- Holds the grip of a heater cable inside a cabinet, so that a tug never reaches the terminals.
- Datum: the inner face of the cabinet's front wall, at the height where the grip's head seats.
- The cable, 9.5 mm across, comes down from above, parallel to the wall and 21 mm behind it.
- The grip is a bought snap-in bushing. It needs a hole of 15.9 mm with two flats 14.3 mm apart, parallel to the wall. Its head goes on top, facing the pull.
- The wall is 1.5 mm steel, painted after joining, with nothing showing in front.
- A side wall stands 28.5 mm to one side of the cable's axis.
- Worst pull: 150 N upward, the most that the grip holds.
- 300 needed each year.

A short shelf on the wall puts the bushing square to the cable. I cut it from 2.5 mm DC01 steel and fold it once: the shelf is 35 mm deep and 40 mm wide, and the foot turns up 18 mm. The foot is spot-welded to the wall. With the foot above the shelf, an upward tug presses its top edge against the wall.

The thickness comes from the pull. The foot is bent hardest, between the fold and the welds. From the cable to the middle of the foot's thickness is 19.75 mm, so 150 N makes about 2960 N·mm. Over a modulus of 41.7 mm³ that is 71 MPa. In 1.5 mm sheet, with a lever of 20.25 mm and a modulus of 15 mm³, it would be about 203 MPa, above the 140 MPa that this steel is sure to bear.

The hole copies the bushing's round and flats, which stop it from turning. About 10 mm remain between the bushing's head and the foot.

CAD program (build123d, mm):

```python
"""Cord anchor. Its foot is spot-welded on y = 0; the bushing seats on z = 0."""

from build123d import *

SHEET, BEND = 1.5, 1  # painted sheet and its inside radius
FLANGE = 18
ANCHOR_W = 40
ANCHOR_L = 35
ANCHOR_REACH = 21
FRAME_T = 2.5
FRAME_BEND = 2.5
BUSHING_HOLE = 15.9
BUSHING_FLATS = 14.3


def folded(plane, corners, thickness=SHEET, radius=BEND):
    """The section of a folded sheet whose middle runs through the corners."""
    with BuildSketch(plane) as section:
        with BuildLine():
            FilletPolyline(*corners, radius=radius + thickness / 2)
        trace(line_width=thickness)
    return section.sketch


def bushing_hole():
    """Round with two flats, for a strain relief."""
    with BuildSketch() as hole:
        Circle(BUSHING_HOLE / 2)
        Rectangle(BUSHING_HOLE, BUSHING_FLATS, mode=Mode.INTERSECT)
    return hole.sketch


half, hole = FRAME_T / 2, bushing_hole()
with BuildPart() as anchor:
    extrude(folded(Plane.YZ, [(ANCHOR_L, -half), (half, -half), (half, FLANGE)], FRAME_T, FRAME_BEND), amount=ANCHOR_W / 2, both=True)
    extrude(Pos(0, ANCHOR_REACH) * hole, amount=-FRAME_T, mode=Mode.SUBTRACT)

result = anchor.part
```
